In an outdoor fuse cutout, current leaves the swinging fuse carrier through a spring contact at its foot. This part is that spring, and also the conductor to the cable terminal.

Datum: the front face of a 5 mm steel plate, at the centre of a window 33 mm wide and 10 mm high.
- Terminal: an M8 stud 23 mm below the datum; the leaf lies on the plate's back there.
- Root: a bracket web, 2.5 mm thick, on the plate's front, with two 5.2 mm holes 15 mm apart, 34 mm up. The web's top edge is 56 mm up, and props the leaf from behind. The bracket's cheeks are 36 mm apart.
- Carrier: a brass heel 12 mm wide, 63 mm forwards and 52 mm up when shut. Its face leans 18 degrees forwards. Press it forwards with 50 N.
- With the carrier off, stay less than 70 mm forwards at that height, so that its trunnion can pass.
- 100 A steady, 6.3 kA in a fault.
- Rain and sun; 30,000 a year.

One strip can be both spring and conductor, which avoids a joint between heel and terminal. It has to be springy and conduct well, so I use hard phosphor bronze of a low-tin grade, stamped with its bends across the grain and silvered where it makes contact.

The strip is 30 x 1 mm: 100 A / 30 mm² = 3.3 A/mm², rather more beside the holes. It starts behind the plate, passes through the window, runs up the bracket's web, past the rivets to its top, then arches forwards and drops 28 mm to a rounded toe. The arch gives a long, soft spring in a short space. Its crest is bent hardest: 50 N x 27 mm / 5 mm³ = 270 MPa. At 0.8 mm it would be 420.

The shape is the one it takes when shut. The die bends it so that the free toe stands about 4.5 mm further forwards, still short of the trunnion's path.

A 1.2 mm slit splits the toe into two fingers. Each takes half the current, which halves the total force that a fault uses to blow the contact open.

CAD program (OpenSCAD, mm):

```openscad
// Lower leaf. x counts forwards from the axis of the insulator that bears the plate, z upwards from its foot;
// the brief's datum is at x = 37.5, z = -13.

$fn = 96;

seat_d = 65;
seat_r = seat_d / 2;
plate_t = 5;
pad_w = 35;
m8_hole = 9;
leaf_t = 1;
leaf_r = 2;
lower_stud_z = -36;
window_z = -13;
rivet_d = 5;
rivet_play = 0.2;
rivet_z = 21;
rivet_ys = [-7.5, 7.5];
lower_leaf_w = 30;
leaf_root_z = 43;
neck_l = 28;
toe_r = 2;
toe_lean = 20;
toe_l = 3.2;
toe_z = -9;
toe_slit = 1.2;
cheek_t = 2.5;
hook_x = 136;
trunnion = [111, 9];
lower_face = seat_r + plate_t;
lean = 18;
knee = [-45, 23.5];
hinge = [-46.5, -11];
contact_t = 2.5;
trunnion_d = 16;
heel_r = 4.5;
web_x = hinge.x - knee.x - trunnion_d / 2;
heel_x = web_x - 2 * heel_r - contact_t;

function polar(start, length, angle) = start + length * [cos(angle), sin(angle)];

function turned(v, angle) =
    [v.x * cos(angle) - v.y * sin(angle), v.x * sin(angle) + v.y * cos(angle)];

// A point of the carrier, in the insulator's x and z.
function on_tube(point) = trunnion + turned(point - hinge, -lean);

toe_at = on_tube(knee + [heel_x - toe_r - leaf_t + (toe_r + leaf_t / 2) / cos(toe_lean), toe_z]);
neck_at = polar(toe_at, neck_l, 90 - lean + toe_lean);

function heading(a, b) = atan2(b.y - a.y, b.x - a.x);
function normal(angle) = [-sin(angle), cos(angle)];

// The arc at corner b of a centre line a-b-c bent to radius r, shifted to the left by s.
function bend(a, b, c, r, s) =
    let (
        start = heading(a, b),
        u = b - a,
        v = c - b,
        angle = atan2(cross(u, v), u * v),
        side = sign(angle),
        centre = polar(b, -r * tan(abs(angle) / 2), start) + side * r * normal(start),
        steps = ceil($fn * abs(angle) / 360)
    )
    [for (i = [0 : steps]) centre + (s - side * r) * normal(start + angle * i / steps)];

// The centre line with its corners bent, shifted to the left by s.
function strip_side(points, radii, s) =
    let (n = len(points))
    concat(
        [points[0] + s * normal(heading(points[0], points[1]))],
        [for (i = [1 : n - 2])
            each bend(points[i - 1], points[i], points[i + 1], radii[i - 1], s)],
        [points[n - 1] + s * normal(heading(points[n - 2], points[n - 1]))]
    );

// The section of a strip t thick, bent to these inside radii at the corners of its centre line.
module strip(t, radii, points) {
    centre_radii = [for (r = radii) r + t / 2];
    left = strip_side(points, centre_radii, t / 2);
    right = strip_side(points, centre_radii, -t / 2);
    polygon(concat(left, [for (i = [len(right) - 1 : -1 : 0]) right[i]]));
}

// A slot along x, measured over its round ends.
module slot(length, width) {
    hull()
        for (x = [-1, 1] * (length - width) / 2)
            translate([x, 0]) circle(d = width);
}

behind = seat_r - leaf_t / 2;
inside = lower_face + cheek_t + leaf_t / 2;

module bent_leaf() {
    rotate([90, 0, 0])
        linear_extrude(lower_leaf_w + 2, center = true)
            strip(leaf_t, [leaf_r, leaf_r, 2 * leaf_r, 2 * leaf_r, 2 * leaf_r, toe_r], [
                [behind, lower_stud_z - pad_w],
                [behind, window_z],
                [inside, window_z],
                [inside, leaf_root_z],
                polar(neck_at, 7, 150),
                neck_at,
                toe_at,
                polar(toe_at, toe_l, 270 - lean - toe_lean)
            ]);
}

module outline() {
    rotate([90, 0, 90])
        linear_extrude(hook_x)
            translate([0, leaf_root_z])
                rotate(90)
                    slot(2 * (leaf_root_z - lower_stud_z) + lower_leaf_w, lower_leaf_w);
}

difference() {
    intersection() {
        bent_leaf();
        outline();
    }

    // two fingers share the current, which halves its blow-off force
    translate([toe_at.x, 0, toe_at.y])
        rotate([0, 90 + lean - toe_lean, 0])
            linear_extrude(2 * toe_l, center = true)
                slot(2 * (neck_l - 3 * leaf_r), toe_slit);

    translate([inside + leaf_t, 0, lower_stud_z])
        rotate([0, -90, 0])
            cylinder(h = inside + leaf_t, d = m8_hole);

    for (y = rivet_ys)
        translate([inside + leaf_t, y, rivet_z])
            rotate([0, -90, 0])
                cylinder(h = 2 * leaf_t, d = rivet_d + rivet_play);
}
```
